- Upright behind a workshop machine's tray that carries a monitor and a keypad and hides their leads. Datum: the middle of its lower end; heights upwards.
- Lower end: stands on a 100 x 50 mm steel plate, 6 mm thick, to be joined all round.
- Monitor: two steel cheeks, 103.2 mm apart, straddle the post with 1.6 mm friction washers. Their M6 bolts cross the post from side to side at height 450, on the middle line, and at height 391, 8 mm in front of it. They are tightened hard.
- Keypad: a 40 mm square steel tube meets the front face at 45 degrees, centred at height 114, and brings a thin lead.
- Monitor leads enter in front at height 324 and all leads leave behind at height 39, through rubber grommets for 35 mm holes.
- Load: the 2.2 kg monitor, and 100 N from someone leaning on it.
- 2,000 a year.

Leads with plugs have to pass inside, so this is a tube and not a bar or an open channel. Rectangular steel tube, 100 x 50 x 2 mm, matches the plate below. With a washer on each side it also fills the 103.2 mm between the monitor's cheeks. The inside, 96 x 46 mm, leaves ample room for the leads.

Strength is no problem. A push of 100 N at the top of the 474 mm post gives 47 Nm at the foot, about 6 MPa even at the leads' exit.

All the holes are drilled in the sawn tube. The bolt holes are 6.2 mm through both sides; the bolts will need spacer tubes inside, as 2 mm walls would cave in when they are tightened. The front has a 35 mm hole for the monitor's leads and a 20 mm one inside the keypad's tube, where the weld hides it. The 35 mm exit is low in the back.

S235 welds to both neighbours, and powder coating covers the outside. Little powder gets far into the tube, so most of the inside stays bare steel.

CAD program (CadQuery, mm):

```python
"""Post."""

import cadquery as cq

THIN = 2
MEDIUM = 3
WIDTH = 510
GROMMET_HOLE = 35
POST_X, POST_Y, POST_Z, POST = WIDTH / 2, 507, (836, 1310), (100, 50)
POST_GROMMETS = (1160, 875)
TILT_PIVOT = (40, -118)
TILT_ARM = 60
TILT = 8
KEYPAD_DEPTH = 26
KEYPAD_LEAN = 17
CABLE_HOLE = 20
ON_MONITOR = cq.Location((POST_X, 385, 1263), (90 - TILT, 0, 0))
ON_KEYPAD = cq.Location((POST_X, 398, 1021), (90 - KEYPAD_LEAN, 0, 0))
TILT_BOLTS = [
    (ON_MONITOR * cq.Location((0, TILT_PIVOT[0] - drop, TILT_PIVOT[1]))).toTuple()[0]
    for drop in (0, TILT_ARM)
]
ARM_ROOT = (ON_KEYPAD * cq.Location((0, -5, -KEYPAD_DEPTH - MEDIUM))).toTuple()[0]
ARM_RUN = POST_Y - POST[1] / 2 - ARM_ROOT[1]
POST_CABLE_Z = ARM_ROOT[2] - ARM_RUN - POST_Z[0]
TILT_HOLE, TILT_HOLES = 6.2, [(y - POST_Y, z - POST_Z[0]) for _, y, z in TILT_BOLTS]


def rounded_bar(w, h, length, radius):
    return cq.Workplane("XY").rect(w, h).extrude(length).edges("|Z").fillet(radius)


def square_tube(w, h, length):
    return rounded_bar(w, h, length, 2 * THIN).cut(
        rounded_bar(w - 2 * THIN, h - 2 * THIN, length, THIN)
    )


def wall_hole(side, z, d):
    """Cutter for a hole through one wide wall: side 1 is the front (-Y), -1 the back."""
    return (
        cq.Workplane("XZ", origin=(0, -side * POST[1] / 2, 0))
        .center(0, z)
        .circle(d / 2)
        .extrude(13, both=True)
    )


post = square_tube(*POST, POST_Z[1] - POST_Z[0])
post = post.cut(
    cq.Workplane("YZ")
    .pushPoints(TILT_HOLES)
    .circle(TILT_HOLE / 2)
    .extrude(POST[0] / 2, both=True)
)
post = post.cut(wall_hole(1, POST_CABLE_Z, CABLE_HOLE))
for side, z in zip((1, -1), POST_GROMMETS):
    post = post.cut(wall_hole(side, z - POST_Z[0], GROMMET_HOLE))

result = post
```
